Each of the two drives in a litter box has a pinion that must slip when something is trapped, and we need the piece that carries it on the motor's shaft, 60,000 a year. Measured from the gearmotor's face, the 8 mm shaft is 15 long, with a flat, 7 across, that starts at 3; a plate with a 15 mm hole covers the first 2 mm; the pinion, bore 16, has to run from 5.8 to 14.0 on a bought tolerance ring 14 x 16 x 8; and a blind plastic bearing of 14.25 bore runs from 14.3 to 21.0. The ring slips at 5.5 N m at most, at 10 rpm, and the pinion must not creep toward the motor.

The ring needs a hard, round 14 mm seat, and 5.5 N m has to pass through a flatted bore. Turning would leave the flat to be broached; pressed and sintered steel gives both straight from the tool.

The shape suits pressing: one bore right through and only two outside diameters. The bore is 8.1 with 7.1 across the flat, so it slips onto the shaft by hand and leaves a wall of about 3 mm.

The 14 mm journal runs the full length, from 3.0 to 19.5. It seats the ring, then goes on 5.2 mm into the plastic bearing, so that the pinion is held on both sides and the motor shaft doesn't carry the tooth load alone.

A flange 19 across and 2.8 thick, from 3.0 to 5.8, stops the pinion on the motor side. The hub's own end meets the shoulder where the shaft's flat begins, which stops it toward the motor. The other way, the flange pushes the pinion against the plastic bearing's mouth after 0.3 mm, and so the hub needs no set screw.

The part in CadQuery (millimetres):

```python
"""Clutch hub. The gearmotor's face lies at Z = 246.5, and its shaft points down from there, toward -Z."""

import cadquery as cq

SEAM_X = 225.5
GEAR_OUT = 240.5
PINION_JOURNAL = 14
CLUTCH_FLANGE = 19
CLUTCH_SHOULDER = GEAR_OUT + 0.2
PLATE_X = 244.5
PINION_ENDS = (SEAM_X + 1.5, PLATE_X - 1)


def shaft_bore():
    return (
        cq.Sketch()
        .circle(4.05)  # slips onto the gear motor's 8 mm shaft, 7 across its flat; the flat's end and the frame's bearing trap it
        .push([(7.05, 0)])
        .rect(8, 8, mode="s")
        .reset()
    )


journal = (
    cq.Workplane("XY")
    .workplane(offset=PINION_ENDS[0])
    .circle(PINION_JOURNAL / 2)
    .extrude(PINION_ENDS[1] - PINION_ENDS[0])
)
flange = (
    cq.Workplane("XY")
    .workplane(offset=CLUTCH_SHOULDER)
    .circle(CLUTCH_FLANGE / 2)
    .extrude(PINION_ENDS[1] - CLUTCH_SHOULDER)
)
bore = (
    cq.Workplane("XY")
    .workplane(offset=SEAM_X)
    .placeSketch(shaft_bore())
    .extrude(PLATE_X - SEAM_X)
)
hub = journal.union(flange).cut(bore)

result = hub
```
